One upright can on a robot's thruster needs a little buoyancy beside it, at least 55 g net. Heights are from the can's base.

- The can and its lid are round, 62 mm across, and 50 mm high together. A ridge on the lid, within 30.5 mm of the axis, rises to 61 mm.
- Keep within 70 mm of the can's axis, and between heights of 5 and 80 mm.
- A leak-test screw in a 7.5 mm spot face sits in the can's side at height 21, turned 45 degrees from the float's direction. It must stay reachable.
- The lid's screws are undone from above with the float in place.
- It has to come off without tools harming the can's paint, and mustn't swing round the can.
- Two a year, for fresh water to 5 m.

The float is milled from a block of closed-cell foam, 40 by 34 by 60 mm. One side is hollowed to the can's own 31 mm radius, so a cable tie round both pulls it into a broad saddle. Only friction keeps it from swinging round the can, which is to be tested. Cutting the tie frees it, and no glue touches the paint.

The saddle takes 13 ml from the block and leaves about 68 ml. With foam below 0.1 g/ml that is some 61 g of net lift. The foam has to be rigid, such as PVC foam of 0.08 g/ml: at 5 m the water presses with 0.05 MPa, which can squeeze a soft foam by a third, to 46 ml and less than 46 g.

The width follows from the test screw. At 34 mm the float covers 33 degrees to each side of its middle, and the spot face begins at about 38 degrees. The tie passes in front of that screw's bearing, so its middle belongs between 27 and 43 mm high: 3.6 mm wide, it then clears the spot face, which ends at 24.75 mm, and stays off the lid. The saddle's curve runs the full height, so above the lid the foam also stays outside 31 mm and a key reaches the screws. The upright edges are rounded to 3 mm, so the tie doesn't cut into them.

The part in build123d (millimetres):

```python
"""Side float. Origin on the can's axis, 10 mm above the can's base; z is up, and the float lies toward +X."""

from build123d import *

CAN_D = 62
SIDE_FLOAT = (40, 34, 60)
SIDE_FLOAT_R = 3
SIDE_FLOAT_END = 63
SUB = Mode.SUBTRACT
ON_END = (Align.CENTER, Align.CENTER, Align.MIN)


def rod(d, z0, z1, spots=((0, 0),), plane=Plane.XY, mode=Mode.ADD):
    with Locations(*[Location(plane) * Pos(x, y, min(z0, z1)) for x, y in spots]):
        Cylinder(d / 2, abs(z1 - z0), align=ON_END, mode=mode)


def slab(w, h, z0, z1, r=0, at=(0, 0), mode=Mode.ADD):
    with BuildSketch(Plane.XY.offset(z0)) as sketch:
        with Locations(at):
            RectangleRounded(w, h, r) if r else Rectangle(w, h)
    extrude(sketch.sketch, z1 - z0, mode=mode)


with BuildPart() as block:
    slab(SIDE_FLOAT[0], SIDE_FLOAT[1], 0, SIDE_FLOAT[2], SIDE_FLOAT_R, (SIDE_FLOAT_END - SIDE_FLOAT[0] / 2, 0))
    rod(CAN_D, 0, SIDE_FLOAT[2], mode=SUB)

result = block.part
```
